Above a robot's forearm a tube guides the tool hose, and this part carries that tube on two steel straps, to which it may be welded. With x along the tube and height counted from the straps' top faces, the straps are 50 mm wide, cross the part's line 13° off square, and have their middles at x = 0 and 428; two pipe clamps with M12 studs bolt to its side at x = 20 and 470, 80 mm up, and hold the tube's axis 80 mm out from its face. Tube, springs and hose weigh about 10 kg, are shaken at up to 3 g, and the hose pulls with up to 80 N; the yearly number is 300.

The clamps need an upright face along the tube, and the straps need two feet, so one flat plate on edge does both. I laser-cut it from 8 mm S235, which welds to the straps without trouble, and zinc plate it after welding.

The feet are 40 mm long, so each stays within its strap and leaves about 5 mm at either end for the weld. Shaken sideways, 300 N act 80 mm up; with the tube's weight hanging 80 mm out, that is about 32 N m. Two feet of 40 × 8 mm carry it with 37 MPa.

Between the feet the lower edge arches up to about 50 mm, and a beam some 60 mm deep remains round the clamp holes. They are 13.5 mm, for M12 studs with a nut behind. The plate runs on past both feet, from x = −150 to 540. Three more holes of the same size are cut along it.

The part in CadQuery (millimetres):

```python
"""Hose rail, drawn lying flat: x runs along the tube, y is the height above the straps, and the clamps sit on the face z = 0."""

import cadquery as cq

CLEAR = {3: 3.4, 4: 4.5, 5: 5.5, 6: 6.6, 8: 9, 10: 11, 12: 13.5, 16: 17.5, 20: 22, 24: 26}


def outline(corners, thick):
    """A plate on a polygon of corners (u, v) or (u, v, radius)."""
    plate = cq.Workplane("XY").polyline([c[:2] for c in corners]).close().extrude(thick)
    for u, v, r in [c for c in corners if len(c) == 3]:
        plate = plate.edges(cq.selectors.NearestToPointSelector((u, v, thick / 2))).fillet(r)
    return plate


RAIL_THICK = 8
RAIL_FEET = (0, 428)
GUIDE_Z = 80
GUIDE_CLAMPS = (20, 470)

rear, front = RAIL_FEET
edge = [(rear - 20, 0), (rear + 20, 0), (rear + 35, 55, 20), (front - 45, 48, 20), (front - 20, 0), (front + 20, 0), (front + 35, 42, 15),
        (540, 40, 8), (540, 98, 8), (-150, 130, 8), (-150, 76, 8), (rear - 35, 62, 20)]

rail = (
    outline(edge, RAIL_THICK)
    .faces(">Z")
    .workplane(origin=(0, 0, 0))
    .pushPoints([(x, GUIDE_Z) for x in (*GUIDE_CLAMPS, 160, 310)] + [(-115, 100)])
    .hole(CLEAR[12])
)

result = rail
```
